A shelf at the side of a roll loader carries the wheels on which a roll is set down. Cross members support it, and some also carry the guard frame's posts.

- Measure from the inner end. There it is welded to a shelf rail, 75 mm square tube. At 420 mm it meets an upright or a rail of the same size.
- Where there is a leg, a 75 mm tube stands below it with its centre at 212.5 mm.
- Worst load: 4 kN downward, 158 mm inward of the inner end; 2.5 kN on a member without a leg.
- On top, a post's foot plate is screwed down with two M10 screws at 397.5 mm, 18 mm to each side of the middle. Nobody can reach inside the member.
- Each side must take an M5 screw for a cover, at 234.5 mm and 22 mm below the middle.
- The top must be level with the rail's.
- 160 a year, in a painted weldment.

The load hangs inward of the leg, so this is a cantilever. Its moment over the leg is 4 kN x (158 + 212.5) mm = 1.5 kN m. Square tube of 75 x 75 x 5 mm has a section modulus of about 29.6 cm³, which gives 50 MPa in S235. Without a leg, 2.5 kN x 578 mm makes 1.4 kN m, which is no worse. The tube also matches the rail and upright, so the tops come level.

The length is 420 mm, cut square.

A 5 mm wall holds only about three turns of an M10 thread, and a nut cannot be held inside. The top wall therefore has two 18 mm holes for threaded bushes, welded in from outside. They keep 13.5 mm of wall to the tube's end.

Each side wall also has an M5 thread at 234.5 mm, 22 mm below the middle.

The part in CadQuery (millimetres):

```python
"""Shelf tie. It runs along z from its inner end at z = 0; its top looks toward +x."""

import cadquery as cq

TUBE, TUBE_WALL, TUBE_R = 75, 5, 6
WELD_BUSH_D = 18
FACE = TUBE / 2
HALF_WIDTH = 1300
POST_X = HALF_WIDTH - FACE
INSIDE_X = HALF_WIDTH - TUBE
LEG_X = 1017.5
SHELF_X = 730
TAB_BOLTS = [(-60, -18), (-60, 18)]
COVER_HOLE_IN = 22


def box_section(length, side=TUBE, wall=TUBE_WALL, r=TUBE_R):
    bore = side - 2 * wall
    inside = cq.Workplane("XY").box(bore, bore, length, centered=(True, True, False)).edges("|Z").fillet(r - wall)
    return (
        cq.Workplane("XY")
        .box(side, side, length, centered=(True, True, False))
        .edges("|Z")
        .fillet(r)
        .cut(inside)
    )


piece = box_section(INSIDE_X - SHELF_X - TUBE)

bushes = (
    cq.Workplane("YZ", origin=(FACE, 0, 0))
    .pushPoints([(y, POST_X + x - SHELF_X - TUBE) for x, y in TAB_BOLTS])
    .circle(WELD_BUSH_D / 2)
    .extrude(-TUBE_WALL)
)

spot = (-COVER_HOLE_IN, LEG_X + COVER_HOLE_IN - SHELF_X - TUBE)
cover_holes = cq.Workplane("XZ").center(*spot).circle(5 / 2).extrude(FACE, both=True)

result = piece.cut(bushes).cut(cover_holes)
```
